This gear takes the torque from a gearmotor's pinion to the wheel axle of a small tracked duct robot. The pinion has 17 teeth of module 0.8 and 20°, and its axis lies 20 mm from the axle's; measured from the face of the axle's inner bearing, its teeth run from 0.7 to 9.3 mm. The axle is 10.01 mm in diameter with a 3 × 3 × 8 key sunk 1.8 mm, and the gear fills the 9 mm between that bearing's inner ring (12.9 mm outside) and a 12.6 mm collar, without touching the bearing's fixed outer ring. It carries 1.4 N m steadily and 2.6 N m at peak, both ways, at up to 190 rpm, in a greased case with a round room of 29.8 mm. We need 120 a year.

A centre distance of 20 mm at module 0.8 means 50 teeth in all, so this gear has 33. At 2.6 N m the tooth force is 2.6 / 0.0132 = 197 N. With 8 mm of face and a form factor of 0.37 the root sees 197 / (8 × 0.8 × 0.37) = 83 MPa, which is low for 42CrMo4 at 30 HRC. The bar comes hardened and tempered, so nothing distorts after cutting.

The blank is turned and reamed to 10.02, hobbed, and its keyway broached. A boss 12.6 in diameter and 1 high rests on the bearing's inner ring and holds the teeth 1 mm off the outer one. It is smaller than the 24.4 root circle, so the hob runs out freely. The pinion overlaps the teeth by 0.3 at each side, so small axial errors cost no contact. The keyway just opens the boss, but there are 5.8 mm of steel between it and the tooth roots.

The part in FreeCAD (millimetres):

```python
"""Gear."""

import math
import FreeCAD as App
import Part
from FreeCAD import Vector

BEARING_FIT = 0.01  # tight on the ring that turns, m5 or M7; free on the ring that stands, H7
MODULE, GEAR_TEETH, BACKLASH = 0.8, 33, 0.06
AXLE_BEARING = (10, 12.9, 19, 5)  # 6800: bore, inner ring, outside, width
GEAR_W = 8
GEAR_HUB_H = 1
COLLAR_D = 12.6
KEY_B = 3
KEY_IN_HUB = 1.4
AXLE_D = AXLE_BEARING[0] + BEARING_FIT


def polar(radius, degrees):
    return Vector(radius * math.cos(math.radians(degrees)), radius * math.sin(math.radians(degrees)), 0)


def spline(points):
    curve = Part.BSplineCurve()
    curve.interpolate(points)
    return curve.toShape()


def gear_outline(teeth):
    """Involute teeth of 20 degrees, the first on +x."""
    pitch_r, pressure = MODULE * teeth / 2, math.radians(20)
    base_r, root_r, tip_r = pitch_r * math.cos(pressure), pitch_r - 1.25 * MODULE, pitch_r + MODULE
    involute = lambda angle: math.tan(angle) - angle
    half = lambda r: math.degrees((math.pi * MODULE / 2 - BACKLASH) / (2 * pitch_r) + involute(pressure) - involute(math.acos(min(base_r / r, 1))))
    start = max(base_r, root_r)
    radii = [start + (tip_r - start) * k / 4 for k in range(5)]
    edges = []
    for k in range(teeth):
        at = lambda r, way, tooth=k: polar(r, 360 * tooth / teeth + way * half(r))
        flanks = [spline([at(r, way) for r in radii]) for way in (-1, 1)]
        feet = [[Part.LineSegment(at(root_r, way), at(start, way)).toShape()] if start > root_r else [] for way in (-1, 1)]
        tip = Part.Arc(at(tip_r, -1), at(tip_r, 0), at(tip_r, 1)).toShape()
        root = Part.Arc(at(root_r, 1), polar(root_r, 360 * (k + 0.5) / teeth), at(root_r, -1, k + 1)).toShape()
        edges += feet[0] + [flanks[0], tip, flanks[1]] + feet[1] + [root]
    return Part.Face(Part.Wire(edges))


GEAR_BORE = AXLE_D + 0.01
GEAR_H = GEAR_HUB_H + GEAR_W
BORE_CHAMFER = 0.5

gear = gear_outline(GEAR_TEETH).extrude(Vector(0, 0, GEAR_W))
gear.translate(Vector(0, 0, GEAR_HUB_H))
gear = gear.fuse(Part.makeCylinder(COLLAR_D / 2, GEAR_HUB_H))

gear = gear.cut(Part.makeCylinder(GEAR_BORE / 2, GEAR_H))
gear = gear.cut(Part.makeCone(GEAR_BORE / 2, GEAR_BORE / 2 + BORE_CHAMFER, BORE_CHAMFER, Vector(0, 0, GEAR_H - BORE_CHAMFER)))
gear = gear.cut(Part.makeBox(AXLE_D / 2 + KEY_IN_HUB, KEY_B, GEAR_H, Vector(0, -KEY_B / 2, 0)))

result = gear.removeSplitter()
Part.show(result)
```
